This piece links a cylinder's piston rod to a swivel and passes on up to 3.5 kN, push or pull. The rod's end face is the datum: 25 mm across, with an M20 × 1.5 thread 16 mm deep. A sensor bracket with a 38 mm bore grips the piece from 3 to 17 mm above that face. Two 12 × 28 × 8 mm angular-contact bearings follow at 20 to 28 and 38 to 46 mm, held by a self-locking M12 × 1 nut 5.4 mm high; the swivel's housing begins at 20 mm and turns 20° each way. The thread in the rod must not work loose. Make twelve a year.

One turned piece in C45 does three jobs in line: thread, clamping collar and bearing journal.

The M20 × 1.5 stub is 14 mm long, so the collar seats before the thread bottoms. The collar is 37.96 mm across and 19 mm high. It covers the bracket's grip and ends 1 mm short of the turning housing.

A 15 mm shoulder reaches to 20 mm and touches only the bearing's inner ring. Its ring face takes 3,500 N / 64 mm² = 55 MPa. The 12 mm journal ends at 54 mm with M12 × 1 for the nut.

Against loosening, two M3 set screws go down through the collar, 11.2 mm from the axis, and jam on the rod's end face. Their holes also take a pin spanner. Collar, journal and upper thread are cut in one chucking, so they run true to each other.

CAD program (CadQuery, mm):

```python
"""Rod end."""

import cadquery as cq

LEG_L = 627  # joint centre to joint centre, as drawn
CLEAR = {2.5: 2.9, 3: 3.4, 4: 4.5, 5: 5.5, 6: 6.6, 8: 9}
LEAD_IN = 0.5  # chamfer of seats and spigots
PILOT_PLAY = 0.04  # off the diameter of a spigot
HEAD_FORK = (38, 64, (44, 58), 12)
CROSS_SHOULDER_D = 15
TRUNNION_D = 12
ROD_END_THREAD = 20
RELIEF_W, RELIEF_DEPTH = 3, 1.1  # run-out of the fine threads
ROD_TOP = LEG_L - 84
ROD_LOCK, ROD_LOCK_L, ROD_LOCKS = 3, 6, [(-11.2, 0), (11.2, 0)]  # set screws that jam the rod end on the rod's face; a pin spanner takes their holes
COLLAR_D, COLLAR_L, STUB_L, SWIVEL_THREAD_L = 38, 19, 14, 8


def fine_stub(thread, length):
    """Outside of a threaded stub below z = 0, from its tip to the floor of its run-out."""
    r = thread / 2
    return [(r - RELIEF_DEPTH, -length), (r, RELIEF_DEPTH - length), (r, -RELIEF_W), (r - RELIEF_DEPTH, -RELIEF_W), (r - RELIEF_DEPTH, 0)]


SWIVEL_Z0, SWIVEL_Z1 = LEG_L - HEAD_FORK[1] - ROD_TOP, LEG_L - HEAD_FORK[0] - ROD_TOP  # the swivel block, from the rod's top
SWIVEL_END = SWIVEL_Z1 + SWIVEL_THREAD_L
COLLAR_R = (COLLAR_D - PILOT_PLAY) / 2
ROD_END_PIN = [(COLLAR_R, COLLAR_L - LEAD_IN), (COLLAR_R - LEAD_IN, COLLAR_L), (CROSS_SHOULDER_D / 2, COLLAR_L), (CROSS_SHOULDER_D / 2, SWIVEL_Z0), (TRUNNION_D / 2, SWIVEL_Z0), (TRUNNION_D / 2, SWIVEL_END - 0.8), (TRUNNION_D / 2 - 0.8, SWIVEL_END)]

end = (
    cq.Workplane("XZ")
    .polyline([(0, -STUB_L), *fine_stub(ROD_END_THREAD, STUB_L), (COLLAR_R - LEAD_IN, 0), (COLLAR_R, LEAD_IN), *ROD_END_PIN, (0, SWIVEL_END)])
    .close()
    .revolve(360, (0, 0, 0), (0, 1, 0))
    .copyWorkplane(cq.Workplane("XY", origin=(0, 0, COLLAR_L)))
    .pushPoints(ROD_LOCKS)
    .cboreHole(ROD_LOCK, CLEAR[ROD_LOCK], COLLAR_L - ROD_LOCK_L, COLLAR_L)
)

result = end
```
